- Upright divider between air spaces and a cable bay in an air shower's side cabinet. 400 a year.
- Distances are leftward from cabinet mid-length, seen from the chamber; depths from its face, heights from the site floor.
- End plates at 40 and 2078.8; outer skin at depth 378.8.
- Its cable-bay face is at 345.
- Removable panels seat at depth 24.7: foam tape from 311 to 323, M5 standoffs at 330, heights 716, 1036, 1356, 1676 and 1834, and a 5 mm hanging pin at 1710.
- Hollow sill and header fill that plane below 140 and above 1908.
- A prefilter 622 wide needs 10 mm of lap, from 140 to 611.
- A 1.52 mm deck, top at 692, has 30 mm tabs at depths 100 and 300.
- Grommet holes: 40 mm at depth 190, heights 1970 and 2030; 16 mm at 195/348. M6 earth stud at 170/1740.
- Air pressure: 375 Pa.

This sheet has to divide the cabinet and also hold the front panels, so it is a Z-shaped fold in 1.52 mm DX51D. The web stands at 345 mm. A 22 mm lip at the back lies on the skin for welding, and a 38 mm flange at the front takes tape, standoffs and the hanging pin.

Beside the prefilter the flange grows to 48 mm. It then laps the filter by 311 - 297 = 14 mm; at 38 it would lap by only 4.

The flange stops where sill and header occupy its plane. There, tongues of the web run forward into their hollows, which would otherwise join the spaces on its two sides.

Two slots of 30.2 x 1.72 mm take the deck's tabs and set its height for welding. Across 353 mm of web, 375 Pa gives 0.000375 x 353² / 8 / (1.52² / 6) = 15 MPa.

It is laser-cut, folded, and powder coated with the welded cabinet.

The part in FreeCAD (millimetres):

```python
"""Cable partition."""

import math

import FreeCAD as App
import Part
from FreeCAD import Vector

LIGHT = 1.21
SHEET = 1.52
STOUT = 1.9
TUBE = 38.1
STANDOFF_HOLE = {3: 4.2, 4: 7.1, 5: 7.1}
STUD_D = 6
DEPTH = 2000
HEIGHT = 2080
MODULE = DEPTH / 2
CABINET = 380
FLOOR = TUBE + STOUT
WALL_TOP = HEIGHT - LIGHT
WALL_H = WALL_TOP - FLOOR
LIP = 22
LONG_R = 3  # inside radius of the long folds
OPENING_LOW, OPENING_HIGH = 110, 1938
STANDOFF_L = 25
SEAT, SEAT_W = LIGHT + STANDOFF_L - SHEET, 30  # the recessed flanges that the panels sit on
PARTITION_X, BAY_HALF = 345, 307
SEAM_LOW, SEAM_HIGH = 662, 1730
LOWER_DECK = SEAM_LOW + SEAT_W
DECK_TAB, DECK_TAB_YS, DECK_TAB_PLAY = 30, (100, 300), 0.2  # tabs set the height of the lower deck
CABLE_HOLE, CABLE_Y, MAINS_Z, LOW_VOLT_Z = 40, 190, 2030, 1970  # mains and 24 V have ways of their own
MOTOR_CABLE_HOLE = 16
MOTOR_CABLE_Z = 348
EARTH_AT = (170, 1740)
GAP = 3
NOZZLE_SPAN = (SEAM_LOW + GAP / 2, SEAM_HIGH - GAP / 2)
COVER_SPAN = (SEAM_HIGH + GAP / 2, OPENING_HIGH - GAP / 2)
FLANGE_SCREW_X = 330
FLANGE_PITCH = 320
NOZZLE_SCREW_ZS = [sum(NOZZLE_SPAN) / 2 + (k - 1.5) * FLANGE_PITCH for k in range(4)]
COVER_SCREW_Z = sum(COVER_SPAN) / 2
FLANGE_SCREW_ZS = [*NOZZLE_SCREW_ZS, COVER_SCREW_Z]
PANEL_PIN_D = 5
PANEL_PIN_Z = 1710
INTAKE_HALF, INTAKE_TOP = 297, 612  # the flanges lap the prefilter by 10 or more all round
BLOWER_Y = 195


def rounded(points, radii):
    """Edges of a line whose square corners are rounded."""
    edges, start = [], points[0]
    for before, p, after, r in zip(points, points[1:], points[2:], radii):
        a, b = (before - p).normalize(), (after - p).normalize()
        middle = p + (a + b) * (r * (1 - math.sqrt(0.5)))
        edges.append(Part.makeLine(start, p + a * r))
        edges.append(Part.Arc(p + a * r, middle, p + b * r).toShape())
        start = p + b * r
    return edges + [Part.makeLine(start, points[-1])]


def folded(near, t, r):
    """Section of a folded sheet with square bends. The points lie on one face with the metal to their left; r is the inside radius."""
    normals = [Vector(a.y - b.y, b.x - a.x, 0).normalize() for a, b in zip(near, near[1:])]
    corners = list(zip(normals, normals[1:]))
    far = [near[0] + normals[0] * t, *(p + (a + b) * t for p, (a, b) in zip(near[1:], corners)), near[-1] + normals[-1] * t]
    bends = [a.cross(b).z > 0 for a, b in corners]
    edges = rounded(near, [r + t * left for left in bends])
    edges.append(Part.makeLine(near[-1], far[-1]))
    edges += rounded(far[::-1], [r + t * (not left) for left in bends[::-1]])
    edges.append(Part.makeLine(far[0], near[0]))
    return Part.Face(Part.Wire(edges))


def holes(points, d, axis, reach=4):
    """Cylinders for round holes that run so far to each side of their points."""
    return [Part.makeCylinder(d / 2, 2 * reach, p - axis * reach, axis) for p in points]


def block(xs, ys, zs):
    """A block between two values on each axis."""
    return Part.makeBox(xs[1] - xs[0], ys[1] - ys[0], zs[1] - zs[0], Vector(xs[0], ys[0], zs[0]))


def about(centre, size):
    return centre - size / 2, centre + size / 2


X, Y = Vector(1, 0, 0), Vector(0, 1, 0)
back, web = CABINET - LIGHT, (PARTITION_X - SHEET, PARTITION_X)
low, high, free = OPENING_LOW + SEAT_W, OPENING_HIGH - SEAT_W, SEAT + LONG_R + 2 * SHEET

section = folded([
    Vector(BAY_HALF, SEAT, FLOOR),
    Vector(PARTITION_X, SEAT, FLOOR),
    Vector(PARTITION_X, back - SHEET, FLOOR),
    Vector(PARTITION_X + LIP, back - SHEET, FLOOR),
], SHEET, LONG_R)
partition = section.extrude(Vector(0, 0, WALL_H))
partition = partition.cut([block((0, MODULE), (0, free), zs) for zs in ((FLOOR, low), (high, WALL_TOP))])

blocks = []
for zs in ((FLOOR, OPENING_LOW - SHEET - 0.5), (OPENING_HIGH + SHEET + 0.5, WALL_TOP)):  # tongues close the hollows of sill and header
    blocks.append(block(web, (SHEET, free), zs))
for zs in ((FLOOR, low - SHEET), (high + SHEET, WALL_TOP)):
    blocks.append(block(web, (SEAT + SHEET, free), zs))
blocks.append(block((INTAKE_HALF, BAY_HALF), (SEAT, SEAT + SHEET), (low, INTAKE_TOP - 0.5)))
partition = partition.multiFuse(blocks).removeSplitter()

cuts = []
for y in DECK_TAB_YS:
    cuts.append(block(web, about(y, DECK_TAB + DECK_TAB_PLAY), about(LOWER_DECK - SHEET / 2, SHEET + DECK_TAB_PLAY)))
cuts += holes([Vector(FLANGE_SCREW_X, SEAT, z) for z in FLANGE_SCREW_ZS], STANDOFF_HOLE[5], Y)
cuts += holes([Vector(FLANGE_SCREW_X, SEAT, PANEL_PIN_Z)], PANEL_PIN_D, Y)
cuts += holes([Vector(PARTITION_X, CABLE_Y, z) for z in (MAINS_Z, LOW_VOLT_Z)], CABLE_HOLE, X)
cuts += holes([Vector(PARTITION_X, BLOWER_Y, MOTOR_CABLE_Z)], MOTOR_CABLE_HOLE, X)
cuts += holes([Vector(PARTITION_X, *EARTH_AT)], STUD_D, X)
partition = partition.cut(cuts)

result = partition.mirror(Vector(0, 0, 0), X)
Part.show(result)
```
